A machine's upper frame stands on four posts, each bolted to an 8 mm steel seat plate that juts 87 mm out from the side of a 40 × 40 × 2 mm chassis tube, flush with its top. Each seat needs a support below it that passes the post's tilting moment into the tube: a 300 N push on the frame gives 75 N per post, 632 mm above the seat. The post's axis is 20 mm out from the tube's face, and its two M10 bolts lie 37 mm to either side of it along the tube, with nuts underneath that a spanner must reach. The yearly need is 1,200.

75 N at 632 mm is 47 N m. The seat plate alone could carry that, but it would hand the moment to the tube over its own 8 mm thickness, as a pull of 5.9 kN on a 2 mm wall. A web below the seat makes the joint 38 mm deep, and the pull falls to about 1.2 kN.

So the gusset runs down the tube's face to 2 mm above its underside. It reaches 54 mm out, well past the post's axis. The sloping edge leaves a 10 mm foot and a 6 mm nose, because a sharp point would burn away in welding.

It stands midway between the bolts, which leaves over 20 mm to each nut for the spanner. It is 8 mm S235, the same plate as the seat, so both can be cut from one sheet. It is laser-cut, welded to tube and seat, and coated with the frame.

The part in OpenSCAD (millimetres):

```openscad
// Seat gusset.

$fn = 96;

TUBE = 40;
PLATE = 8;

module gusset() {
    rotate([90, 0, 0])
        linear_extrude(height = PLATE, center = true)
            polygon([
                [0, -PLATE],
                [0, 2 - TUBE],
                [10, 2 - TUBE],
                [54, -PLATE - 6],
                [54, -PLATE]
            ]);
}

gusset();
```
